To stop a sack shifting while a robot swings it, an air cylinder presses this plate down on top of it with 754 N. The cylinder's foot is 120 x 54 mm, with four M6 threads on 104 x 30 mm, centred on the plate and lengthwise to it. Sacks are 650 to 800 mm long and 350 to 370 mm wide, filled with fertilizer, often woven and easily torn. Moving jaw arms leave 350 mm of width. One per robot, 120 a year.

The plate spreads the force: a flat of 400 x 200 mm brings 754 N down to 9.4 kPa on the sack. It is laser-cut from 4 mm stainless 304, since paint would soon wear off against gritty sacks.

The ends stand out 140 mm beyond the cylinder's foot. Evenly loaded, the flat alone would see 35 MPa there.

Both long edges are turned up by 22 mm at 45 degrees. They keep the long cut edges off the sack and stiffen the plate along its length. With them it is 244 mm wide, well inside the jaw arms. Four 6.6 mm holes take the M6 screws from below. Their heads stand 6 mm proud, so wear on woven sacks has to be tested. Cut edges are broken by 0.3 mm. That would be too little at the two short ends, which aren't turned up: their lower edges, 200 mm long, press on the sack and could cut it. Both are therefore ground to a radius of 2 mm, half the plate's thickness, across its whole width.

The model, in CadQuery:

```python
"""Press plate."""

import math
import cadquery as cq


CLEAR = {3: 3.4, 4: 4.5, 5: 5.5, 6: 6.6, 8: 9, 10: 11, 12: 13.5, 16: 17.5}
EDGE_BREAK = 0.3  # on the open cut edges of pieces too large to tumble; ground by hand, 0.2 to 0.5
PRESS_SCREWS = (104, 30)
PRESS_PLATE, PRESS_T = (400, 200), 4
END_ROUND = 2  # on the lower edges of the short ends, which press on the sack


def mirrored(half):
    """A whole outline from its half at +x."""
    return half + [(-x, y) for x, y in reversed(half)]


def press_plate_blank():
    length, width = PRESS_PLATE
    t = PRESS_T
    lip = t * math.sqrt(0.5)
    section = mirrored([
        (width / 2, 0),
        (width / 2 + 22, 22),
        (width / 2 + 22 - lip, 22 + lip),
        (width / 2 - t * math.tan(math.radians(22.5)), t),
    ])
    return (
        cq.Workplane("YZ", origin=(-length / 2, 0, 0))
        .polyline(section).close()
        .extrude(length)
        # the bends, inside and outside
        .edges("|X").edges(">>Z[1]").fillet(4)
        .edges("|X").edges("<Z").fillet(4 + t)
        .faces("<Z").workplane(origin=(0, 0, 0))
        .rect(*PRESS_SCREWS, forConstruction=True).vertices()
        .hole(CLEAR[6])
    )


blank = press_plate_blank()

sheet = blank.edges("|Y").edges("<Z").fillet(END_ROUND)  # it runs on round the bends, to the plate's full width

# the long edges of the flanges, and the upper edges of the short ends
sheet = (
    sheet.edges("|X").filter(lambda edge: edge.Center().z > 20)
    .add(sheet.edges("|Y").edges(">Z"))
    .chamfer(EDGE_BREAK)
)

result = sheet
```
